- Housing of an air actuator that turns a vertical shaft 90 degrees. Origin: cylinder axis (x) crossing shaft axis (z); y points to the rear.
- Two opposed 40 mm pistons, outer faces reaching x = ±38.9.
- End caps: four M5 on a 42 mm square; both take air at y = 23.5, z = 0.
- Shaft, fitted from below with its O-rings: 7.5 × 1.5 in a 7.7 mm groove at z = 25, and 17.5 × 1.5 in a 17.7 mm groove at z = −21.5. Bushes: 13.04 mm, top at z = 23; 25 mm, z = −26 to −23.9.
- Valve below, at z = −27: M5 on a 36 mm circle, at 45 degrees.
- Control valve at y = 34: M5 on 24 × 32 mm. Port x = −12 feeds the middle, x = 12 both ends; 16 × 2 face rings.
- Indicator at z = 27: M4 on 50 × 25 mm.
- 7 bar cycling, 10 bar held; 5,000 a year.

Nearly everything here runs along x, so one constant section serves: an extrusion in 6063-T6, sawn to 78 mm, bored, drilled and anodised. The section is 54 mm square with a raised pad at the rear. Cylinder, cap-screw holes and a 3 mm air duct pass straight through.

The duct lies 2 mm from the bore. At 10 bar that wall sees about 1 × 20/2 = 10 MPa. Port B meets the duct by a 2 mm hole. Port A's 2 mm hole runs 3.3 mm lower, clears the duct by 0.8 mm and opens into the cylinder's middle. Port A's 8.8 mm tapping hole stops 1 mm short of the duct, so its floor must be milled flat, as drawn: a 118 degree drill point would run 2.6 mm deeper and join the two ports.

The cylinder has a 30 degree lead-in at each end for the piston rings. The shaft's seal bores are 10.2 and 20.2 mm, which squeeze both rings by 17%. The upper ring stands up to 10.7 mm across, so its bore starts with a 20 degree lead-in, 10.86 mm at the mouth. The rear face stays unbroken round each port for the face rings.

The part in FreeCAD (millimetres):

```python
"""Actuator body."""

import math
import FreeCAD as App
import Part
from FreeCAD import Vector

THREADS = {"M2.5": (2.5, 0.45, 2.05), "M3": (3, 0.5, 2.5), "M4": (4, 0.7, 3.3), "M5": (5, 0.8, 4.2), "M6": (6, 1, 5),  # major, pitch, tap drill
           "M22x1": (22, 1, 21), "G1/8": (9.728, 0.907, 8.8), "G1/4": (13.157, 1.337, 11.8), "G1/2": (20.955, 1.814, 19.15)}
PAD_PCD = 36
LENGTH, SIDE, EDGE_R, BORE, LEAD_IN, CAP_PITCH = 78, 54, 1, 40, 0.9, 42
HALF = SIDE / 2
NAMUR_Y, NAMUR_H, NAMUR_PORTS, NAMUR_SCREWS = 34, 44, 24, 32  # VDI/VDE 3845 (NAMUR) solenoid pad
DUCT_Y, DUCT_D, FEED_D, FEED_Z = 23.5, 3, 2, -3.3  # port B feeds both caps by the duct, port A the middle
TOP_HOLES = (50, 25)
CAP_TAP, MOUNT_TAP, TOP_TAP, NAMUR_TAP, PORT_TAP = 14, (7.2, 8.8), (7, 8.5), (9.2, 10.6), (6.5, 8)  # thread and drilled depths
FOOT_D = 20
SHAFT_D = 10
FOOT_BORE, SHAFT_BORE = FOOT_D + 0.2, SHAFT_D + 0.2
LOW_BUSH = (25, 3.4)
TOP_BUSH_D = 13
TOP_BUSH_TO = 23
TOP_LEAD, TOP_LEAD_R = 20, 0.5  # angle and blend of the ISO 3601-2 lead-in for the upper pinion ring

X, Y, Z = Vector(1, 0, 0), Vector(0, 1, 0), Vector(0, 0, 1)


def slope(angle):
    return math.tan(math.radians(angle))


def lead_in(d, start, direction):
    """Lets an O-ring into a bore."""
    return Part.makeCone(d / 2 + LEAD_IN * slope(30), d / 2, LEAD_IN, start, direction)


def drilled_hole(shape, d, depth, start, direction):
    return shape.cut(Part.makeCylinder(d / 2, depth, start, direction))


def tapped(shape, points, direction, thread, deep, drilled):
    major, _, drill = THREADS[thread]
    for point in points:
        shape = drilled_hole(shape, drill, drilled, point, direction)
        shape = drilled_hole(shape, major, deep, point, direction)
    return shape


def grid(dx, dy):
    return [(i * dx / 2, j * dy / 2) for i in (-1, 1) for j in (-1, 1)]


body = Part.makeBox(LENGTH, SIDE, SIDE, Vector(-LENGTH / 2, -HALF, -HALF))
pad = Part.makeBox(LENGTH, NAMUR_Y, NAMUR_H, Vector(-LENGTH / 2, 0, -NAMUR_H / 2))
body = body.fuse(pad).removeSplitter()
body = body.makeFillet(EDGE_R, [e for e in body.Edges if e.BoundBox.XLength > LENGTH / 2])

body = drilled_hole(body, BORE, LENGTH, Vector(-LENGTH / 2, 0, 0), X)
for y, z in grid(CAP_PITCH, CAP_PITCH):
    body = drilled_hole(body, THREADS["M5"][2], LENGTH, Vector(-LENGTH / 2, y, z), X)
body = drilled_hole(body, DUCT_D, LENGTH, Vector(-LENGTH / 2, DUCT_Y, 0), X)

for side in (1, -1):
    for y, z in grid(CAP_PITCH, CAP_PITCH):
        body = drilled_hole(body, 5, CAP_TAP, Vector(side * LENGTH / 2, y, z), X * -side)
    body = body.cut(lead_in(BORE, Vector(side * LENGTH / 2, 0, 0), X * -side))

bottom = Vector(0, 0, -HALF)
body = drilled_hole(body, FOOT_BORE, HALF, bottom, Z)
body = drilled_hole(body, *LOW_BUSH, bottom, Z)
body = body.cut(lead_in(FOOT_BORE, Vector(0, 0, -HALF + LOW_BUSH[1]), Z))
body = drilled_hole(body, TOP_BUSH_D, HALF + TOP_BUSH_TO, bottom, Z)

mounts = [Vector(PAD_PCD / 2 * math.cos(math.radians(a)), PAD_PCD / 2 * math.sin(math.radians(a)), -HALF)
          for a in (45, 135, 225, 315)]
body = tapped(body, mounts, Z, "M5", *MOUNT_TAP)

# the upper pinion ring enters it from the bush
lead_top = TOP_BUSH_TO + LEAD_IN
seal_bore = Part.makeCone(SHAFT_BORE / 2 + LEAD_IN * slope(TOP_LEAD), SHAFT_BORE / 2, LEAD_IN, Vector(0, 0, TOP_BUSH_TO))
seal_bore = seal_bore.fuse(Part.makeCylinder(SHAFT_BORE / 2, HALF - lead_top, Vector(0, 0, lead_top)))
blend = [e for e in seal_bore.Edges
         if isinstance(e.Curve, Part.Circle) and abs(e.Curve.Center.z - lead_top) < 1e-4]
seal_bore = seal_bore.makeFillet(TOP_LEAD_R, blend)
body = body.cut(seal_bore)

body = tapped(body, [Vector(x, y, HALF) for x, y in grid(*TOP_HOLES)], -Z, "M4", *TOP_TAP)

body = tapped(body, [Vector(x, NAMUR_Y, z) for x, z in grid(NAMUR_PORTS, NAMUR_SCREWS)], -Y, "M5", *NAMUR_TAP)
body = tapped(body, [Vector(-NAMUR_PORTS / 2, NAMUR_Y, 0), Vector(NAMUR_PORTS / 2, NAMUR_Y, 0)], -Y, "G1/8", *PORT_TAP)
body = drilled_hole(body, FEED_D, NAMUR_Y - DUCT_Y, Vector(NAMUR_PORTS / 2, NAMUR_Y, 0), -Y)
body = drilled_hole(body, FEED_D, NAMUR_Y - BORE / 2 + 2, Vector(-NAMUR_PORTS / 2, NAMUR_Y, FEED_Z), -Y)

result = body.removeSplitter()
Part.show(result)
```
